- Job: the moving tip of a spring contact, which touches one pad of an oscillator in a test socket. Heights z in mm from the board.
- Barrel: 0.8 bore from z 3.0 to 4.25. Its rim then closes as a cone to a 0.55 mouth at z 4.45.
- At z 3.0 the bore steps down to 0.65, and this step ends the stroke.
- A 0.6 coil spring pushes up from below with 0.1 to 0.5 N.
- Tip at rest: z 5.25. Stroke: 0.7. The tip must stay above the barrel's rim at full stroke.
- Current: 0.5 A passes from pad to barrel wall, with the whole contact under 100 milliohms.
- Pads are flat and at least 1.0 square, and must not be scored.
- Life 8,000 strokes at -30 to 150 °C. Yearly need: 30,000.

Current has to cross a sliding joint, so the head must touch the barrel's wall on every stroke. The lower end is therefore slanted by 10°. The spring bears on the side that reaches lowest and tips the head against the bore.

The head is 0.75 across, which slides in the 0.8 bore but cannot pass the 0.55 mouth or the 0.65 step. Its upper cone matches the rolled rim, so it seats on a face rather than an edge. The slant's lowest point lies at z 3.7, giving exactly 0.7 of stroke to the step.

The tip is 0.45 across and ends in a full dome, which meets a slightly tilted pad without a sharp edge. At full stroke it stands at z 4.55, still 0.1 above the rim.

Beryllium copper is hard enough for the wear and conducts well. The part is turned from hard rod, ground to the slant, then plated with gold over nickel. Resistance and life are to be tested.

CAD program (CadQuery, mm):

```python
"""Plunger."""

import cadquery as cq

FLOOR = 4.2
RIM_Z = 4.45
RIM_H = 0.2
TIP_D, TIP_Z = 0.45, FLOOR + 1.05
BORE_D = 0.8
MOUTH_D = 0.55
HEAD_D = 0.75
HEAD_Z = 3.7
BIAS = 10  # the slanted end tips the plunger's head against the barrel's wall
HEAD_CONE = [(d / 2, RIM_Z - RIM_H * (d - MOUTH_D) / (BORE_D - MOUTH_D)) for d in (HEAD_D, TIP_D)]

plunger = (
    cq.Workplane("XZ")
    .moveTo(0, HEAD_Z)
    .lineTo(HEAD_D / 2, HEAD_Z)
    .lineTo(*HEAD_CONE[0])
    .lineTo(*HEAD_CONE[1])
    .lineTo(TIP_D / 2, TIP_Z - TIP_D / 2)
    .tangentArcPoint((0, TIP_Z), relative=False)
    .close()
    .revolve(360, (0, 0), (0, 1))
)

below_bias = (
    cq.Workplane("XY", origin=(0, -HEAD_D / 2, HEAD_Z))
    .transformed(rotate=(BIAS, 0, 0))
    .rect(4 * HEAD_D, 4 * HEAD_D)
    .extrude(-HEAD_D)
)

result = plunger.cut(below_bias)
```
